Needed at 200,000 a year, this is the lower half of a toy quadcopter's clip-on battery pack, and it must hold the pack on the frame under a 5 N downward pull yet let go by hand. Take the middle of the frame's flat belly as datum, z up. Two slots, 9.3 mm wide, run from x = 15.0 to 17.1 mm on each side; at their outer edge a ledge 2.45 mm up slopes down outward at 20°, with free room above to 6 mm. The cell is 20.5 x 37 x 7.5 mm, centred at y = -2.5, and swells up to z = 2.3. A plug at y = 20.2, 5.8 x 3.8 mm, reaches 3.2 mm below the belly, and its solder cups 2 mm further. A lid 0.7 mm thick lies flush with the belly, on four 1.4 mm screws at (±13.6, ±15) that end 5.2 mm down. Round each screw the lid is sunk, so that its underside there lies 1.9 mm below the belly. The ground is 21 mm below.

The pack must hold 5 N and open with two fingers, so the latches belong to the tub itself. PP bends many times without cracking, and injection moulding forms tub and latches together.

The tub is 34 x 47.4 mm and 6.5 mm deep, with 0.8 mm walls. Two tongues, 9 mm wide, rise from its sides. Their 0.8 mm barbs slope back by 20° like the ledges, so a pull draws them in. Slits beside each tongue run on into the floor, which bends too when the tongues are pinched. There the floor is 1.2 mm thick: 2.5 N at 5.9 mm gives about 7 MPa in a strip 8.8 mm wide.

Two inner walls, 20.8 mm apart, hold the cell. Four posts take the lid's screws. The plug rests on three ribs, two of which also stand behind it and back it up as it mates.

The part in build123d (millimetres):

```python
"""Battery door. The belly, and the tub of the battery pack. Its barbs hook back, so that load draws them in; pinched, its two tongues let go. Here z = 0 is the ground, and the frame's belly lies at z = 21."""

import math
from build123d import *

BELLY = 21
WALL = 0.8
DRAFT = 1
CORNERS = ((-1, -1), (1, -1), (1, 1), (-1, 1))  # the craft's own front right, front left, rear left, rear right
FIT = 0.2  # play between mouldings that slip together or latch
SCREW_L = 4
TIP_ROOM = 0.6
PILOT_D = 1.1
BOSS_D = 3
RIB_T = 0.7
DOOR, DOOR_Z, DOOR_CORNER, DOOR_ROUND, DOOR_DRAFT = (34, 47.4), 14.5, 4.5, 2.2, 4
CELL_ROOM = (20.8, 37.6, 8)  # the cell can swell by 0.5
LID_T = 0.7
LID_Z = BELLY - LID_T
PACK_SCREWS, PACK_SEAT = [(a * 13.6, b * 15) for a, b in CORNERS], 19.8
LATCH_W = 9
LATCH_SLIT = 1
LATCH_Z = 23.6
LATCH_TOP = 26.4
BARB = 0.8
HOOK_ANGLE = 20
LATCH_LEAD_IN = 1.2
SIDE_FLOOR = 1.2
BOARD_Z = 26.6
POWER_Y = 20.2
POWER_BODY = (5.8, 3.8, 5.6)
PLUG_BODY = 3.2
UP = (Align.CENTER, Align.CENTER, Align.MIN)


def tan(degrees):
    return math.tan(math.radians(degrees))


def both_sides(points):
    """An outline and its mirror image about x = 0."""
    return [[(s * x, y) for x, y in points][::s] for s in (1, -1)]


def drafted(sketch, root, tip, angle=DRAFT):
    """The sketch, true at the height root and narrowing toward the height tip."""
    way = Vector(0, 0, tip - root)
    with BuildPart() as prism:
        extrude(Pos(0, 0, root) * sketch, way.length, dir=way.normalized())
        sides = [f for f in prism.faces() if abs(f.normal_at().Z) < 0.5]
        draft(sides, Plane((0, 0, root), z_dir=way), angle)
    return prism.part


def pad(length, width, root, tip, corner=0.0, angle=DRAFT):
    """A drafted rib, pad or pocket about the origin."""
    with BuildSketch() as plan:
        RectangleRounded(length, width, corner) if corner else Rectangle(length, width)
    return drafted(plan.sketch, root, tip, angle)


def pin(d, tip, root):
    """A drafted boss or core pin about the origin, d across at its tip."""
    with BuildPart() as cone:
        with Locations(Plane((0, 0, tip), z_dir=(0, 0, root - tip))):
            Cone(d / 2, d / 2 + abs(root - tip) * tan(0.6), abs(root - tip), align=UP)
    return cone.part


def tub(inset):
    """The door's outer form, or the room in it."""
    with BuildPart() as form:
        add(pad(DOOR[0] - 2 * inset, DOOR[1] - 2 * inset, BELLY, DOOR_Z + inset, DOOR_CORNER - inset, DOOR_DRAFT))
        fillet(form.faces().sort_by(Axis.Z)[0].edges(), DOOR_ROUND - inset)
    return form.part


x, rib, seat = DOOR[0] / 2, WALL + 0.15, BOARD_Z - POWER_BODY[2] - PLUG_BODY
cradle_x, plug_back = (CELL_ROOM[0] + rib) / 2, POWER_Y + POWER_BODY[1] / 2
with BuildPart() as fittings:
    with GridLocations(2 * cradle_x, 0, 2, 1):  # a wall along each side of the cell
        add(pad(rib, DOOR[1], DOOR_Z, LID_Z - 0.1, angle=0.6))
    with GridLocations(2 * cradle_x + x, 0, 2, 1):  # a thicker floor under each tongue
        add(pad(x, LATCH_W + LATCH_SLIT, DOOR_Z, DOOR_Z + SIDE_FLOOR))
    with Locations(*PACK_SCREWS):
        add(pin(BOSS_D - 0.1, PACK_SEAT - LID_T, DOOR_Z))
        add(pad(2 * (PACK_SCREWS[1][0] - cradle_x), rib, DOOR_Z, PACK_SEAT - LID_T - FIT))
    with Locations((0, POWER_Y - POWER_BODY[1] / 2 + rib / 2)):  # the plug floats on three ribs, two of which back it up
        add(pad(POWER_BODY[0] - 1, rib, DOOR_Z, seat))
    with GridLocations(POWER_BODY[0] - 2, 0, 2, 1):
        for front, top in ((plug_back - RIB_T, seat), (plug_back + FIT / 2, LID_Z)):
            with Locations((0, front + 2)):
                add(pad(rib, 4, DOOR_Z, top, angle=0.6))
    add(tub(WALL / 2), mode=Mode.INTERSECT)
with BuildPart() as tongues:
    with BuildSketch(Plane.XZ):
        for hook in both_sides(((x - WALL, BELLY), (x, BELLY), (x, LATCH_Z + BARB * tan(HOOK_ANGLE)), (x + BARB, LATCH_Z), (x + BARB, LATCH_Z + 0.5),
                                (x - 0.25, LATCH_TOP), (x - WALL + 0.07, LATCH_TOP))):
            Polygon(*hook, align=None)
    extrude(amount=LATCH_W / 2, both=True)
    with BuildSketch(Plane.YZ):
        for corner in both_sides(((LATCH_W / 2, LATCH_TOP - LATCH_LEAD_IN), (LATCH_W / 2, LATCH_TOP), (LATCH_W / 2 - LATCH_LEAD_IN, LATCH_TOP))):
            Polygon(*corner, align=None)
    extrude(amount=DOOR[0], both=True, mode=Mode.SUBTRACT)
with BuildPart() as door:
    add(tub(0))
    add(tub(WALL), mode=Mode.SUBTRACT)
    add(fittings.part)
    add(tongues.part)
    with GridLocations(2 * x, LATCH_W + LATCH_SLIT, 2, 2):
        add(pad(2 * (x - cradle_x - RIB_T), LATCH_SLIT + 0.2, DOOR_Z - 1, BELLY + 1, 0.5, 0.7), mode=Mode.SUBTRACT)
    with Locations(*PACK_SCREWS):
        add(pin(PILOT_D, PACK_SEAT - SCREW_L - TIP_ROOM, PACK_SEAT - LID_T), mode=Mode.SUBTRACT)

result = door.part
```
